- Wraps round the string hooks at an instrument's tail, so that they don't catch the player's clothes. Comes off by hand when strings are changed.
- Datum: tail's flat face, centreline, soundboard's outer face.
- Inside it: a brass tailpiece 68.8 mm wide down to 14 mm, narrowing to 60.8 mm at the hooks. The hook tips stand 5.4 mm off the tail's face and reach 34 mm down.
- Fixing: a pillar 7.1 mm across, 15 mm down on the centreline, its end 8 mm off the tail's face. An M4 thumb button with a 7 mm shoulder clamps onto it.
- Above: a flat brass plate 1 mm thick closes the top, its underside 6.5 mm above the soundboard. Strings pass below it.
- It carries only handling loads, and must not turn on its one fixing.
- Sweat; 400 a year.

With handling loads only, 1 mm brass sheet is enough. It is laser-cut, bent and tumbled, then soldered to the top plate and gilt with it, so the gilding also covers the joint.

The middle 12 mm is flat, which gives the pillar and the button's shoulder a true seat round a 4.2 mm hole. From there the band sweeps toward the tail on a 170 mm radius and still clears the outermost hook tips by about 0.8 mm.

One screw alone would let it turn. The ends therefore curl in and straddle the tailpiece, with 0.3 mm of play a side. They stop 0.5 mm short of the plane of the tail's face, so they can't mark the varnish.

The band runs from the top plate to 36 mm down, past the hook tips. Below 14 mm the curled ends are cut away and the band tapers to 60 mm, which leaves the sides open there.

The part in CadQuery (millimetres):

```python
"""Cover band. Its ends straddle the tailpiece, which keeps it from turning."""

from math import cos, radians, sin
import cadquery as cq

STAND = 19  # the tail above the tip of the end button
TAIL_HALF = 34.4
TAIL_WIDE_TO = 14
COVER_T, COVER_SHORT, COVER_FLAT, COVER_ARC, COVER_LINK, COVER_CURL = 1, 0.5, 6, (170, 8.5), 1.2, 3.5
COVER_Z = 6.5
COVER_TO = 36
COVER_FULL = 30
END_BUTTON_AT = 15
END_CLEAR_D = 4.2
STANDOFF_L = 8
COVER_DROP = STANDOFF_L + COVER_T


def arc_point(center, radius, heading):
    """The point of a left-hand arc where it runs at this heading."""
    a = radians(heading)
    return (center[0] + radius * sin(a), center[1] - radius * cos(a))


def cover_line(inset):
    """The treble half of the cover's outline: it follows the tail and curls up at its end."""
    (radius, angle), y = COVER_ARC, inset - COVER_DROP
    a = radians(angle)
    sweep_r = radius - inset
    sweep_center = (COVER_FLAT, y + sweep_r)
    sweep_mid = arc_point(sweep_center, sweep_r, angle / 2)
    sweep_end = arc_point(sweep_center, sweep_r, angle)
    link_end = (sweep_end[0] + COVER_LINK * cos(a), sweep_end[1] + COVER_LINK * sin(a))
    curl_r = COVER_CURL + COVER_T / 2 - inset
    curl_center = (link_end[0] - curl_r * sin(a), link_end[1] + curl_r * cos(a))
    curl_mid = arc_point(curl_center, curl_r, (angle + 90) / 2)
    curl_end = arc_point(curl_center, curl_r, 90)
    return (0, y), (COVER_FLAT, y), sweep_mid, sweep_end, link_end, curl_mid, curl_end


narrow = COVER_FLAT + COVER_ARC[0] * sin(radians(COVER_ARC[1]))
outer = cover_line(0)
inner = cover_line(COVER_T)

cover = (
    cq.Workplane("XY", origin=(0, 0, COVER_Z))
    .moveTo(*outer[0])
    .lineTo(*outer[1])
    .threePointArc(outer[2], outer[3])
    .lineTo(*outer[4])
    .threePointArc(outer[5], outer[6])
    .lineTo(outer[6][0], -COVER_SHORT)
    .lineTo(inner[6][0], -COVER_SHORT)
    .lineTo(*inner[6])
    .threePointArc(inner[5], inner[4])
    .lineTo(*inner[3])
    .threePointArc(inner[2], inner[1])
    .lineTo(*inner[0])
    .close()
    .extrude(-(COVER_Z + COVER_TO))
)

tail_room = (
    cq.Workplane("XZ")
    .polyline([
        (COVER_FULL, -COVER_TO),
        (2 * TAIL_HALF, -COVER_TO),
        (2 * TAIL_HALF, -TAIL_WIDE_TO),
        (narrow, -TAIL_WIDE_TO),
    ])
    .close()
    .extrude(STAND)
)
cover = cover.cut(tail_room).mirror("YZ", union=True)

end_hole = cq.Workplane("XZ").center(0, -END_BUTTON_AT).circle(END_CLEAR_D / 2).extrude(STAND)
result = cover.cut(end_hole)
```
